A tailless aircraft needs some upright area behind its balance point, and this fin provides it on the centreline, just ahead of a pusher propeller. With y aft and z above the belly in mm, it stands in a slot 3.3 wide from y = 244 to 304, whose floor is at z = 53 in front and falls aft at 6.5 degrees; behind that the deck lies 1.5 under the line of this floor up to y = 315, where the motor housing begins; the fin rests on the housing's flat top at z = 50, between cheeks also 3.3 apart with an M2 cross screw at y = 319.5, z = 54. The propeller sweeps up to z = 138 from about y = 386 aft, side load at 20 m/s is about 2 N, and hirers will sometimes land it upside down in stubble; make 300 a year.

The load is small and the abuse is not, so toughness decides the material. Polypropylene sheet bends and comes back where a stiffer, brittle plate would snap. At 3 mm it slips into the 3.3 mm slots. A side load of 2 N at 40 mm above a root about 97 mm long gives roughly 0.5 MPa, so bending strength is no concern.

The outline is laser cut from flat sheet. The leading edge sweeps back from y = 245 to a top at z = 137. The rear edge reaches about y = 373 at the top, over 10 mm ahead of the propeller, and curves forward below.

The foot follows the sloping slot, then steps up onto the motor housing. One 2.2 mm hole takes the M2 screw, so a damaged fin is changed by undoing one fastener. The top edge has a small notch, and two lines are engraved 0.3 mm deep on one face.

CAD program (FreeCAD, mm):

```python
"""Fin. Flat, with the aircraft's y along -x and its z along y."""

import math
import FreeCAD as App
import Part
from FreeCAD import Vector

DECK = [(3, 44), (9, 50), (18, 53.5), (30, 56), (48, 58.5), (85, 61.5), (120, 63), (140, 62.9), (158, 61.5)]
DECK_SLOPE = 6.5
CHORD_Z = 37
FIN_T = 3
FIN_FRONT = [(245, 53), (252, 72), (265, 94), (276, 109), (291, 121.5), (306, 130), (320, 134), (332, 135)]
FIN_REAR = [(375, 137), (358, 100), (344, 72)]
FIN_SEAM, FIN_SCORE, FIN_NOTCH = [(334.5, 135), (319, 67)], [(325, 132), (310, 67)], 3
FIN_STEP_Y, FIN_HEEL_Y, FIN_SCREW = 313, 342, (319.5, 54)  # step, heel and screw
FOOT_T = 1.5
THRUST_Z = CHORD_Z
MOUNT_HIGH = 26


def tan(degrees):
    return math.tan(math.radians(degrees))


def deck_z(y):
    """Height of the flat, sloping rear deck."""
    return DECK[-1][1] - (y - DECK[-1][0]) * tan(DECK_SLOPE)


def fin_seat(y):
    return y, deck_z(y) + FOOT_T


def polyline(*points):
    return Part.makePolygon([Vector(*p) for p in points])


def slot(start, end, width, z):
    """Face of a round-ended slot between two points, at height z."""
    a, b = Vector(*start, z), Vector(*end, z)
    along = (b - a).normalize() * (width / 2)
    side = Vector(-along.y, along.x, 0)
    return Part.Face(Part.Wire([
        Part.makeLine(a + side, b + side),
        Part.Arc(b + side, b + along, b - side).toShape(),
        Part.makeLine(b - side, a - side),
        Part.Arc(a - side, a - along, a + side).toShape(),
    ]))


heel_z = THRUST_Z + MOUNT_HIGH / 2
toe, top = fin_seat(FIN_FRONT[0][0]), FIN_FRONT[-1]
notch = [top, (FIN_SEAM[0][0] - 0.5, top[1] - FIN_NOTCH), (2 * FIN_SEAM[0][0] - top[0], top[1])]

front = Part.BSplineCurve()
front.interpolate([Vector(*p) for p in [toe] + FIN_FRONT[1:]])
plan = Part.Wire(
    [front.toShape()]
    + polyline(*notch, FIN_REAR[0]).Edges
    + [Part.Arc(*[Vector(*p) for p in FIN_REAR]).toShape()]
    + polyline(FIN_REAR[-1], (FIN_HEEL_Y, heel_z), (FIN_STEP_Y, heel_z), fin_seat(FIN_STEP_Y), toe).Edges
)
part = Part.Face(plan).extrude(Vector(0, 0, FIN_T))
part = part.makeFillet(3, [max(part.Edges, key=lambda e: e.CenterOfMass.x)])
part = part.cut(Part.makeCylinder(1.1, FIN_T, Vector(*FIN_SCREW)))

# two engraved lines: one runs down from the notch, the other lies ahead of it
for ends in ((notch[1], FIN_SEAM[1]), FIN_SCORE):
    part = part.cut(slot(*ends, 0.3, FIN_T - 0.3).extrude(Vector(0, 0, 0.3)))

result = part.mirror(Vector(0, 0, 0), Vector(1, 0, 0))
Part.show(result)
```
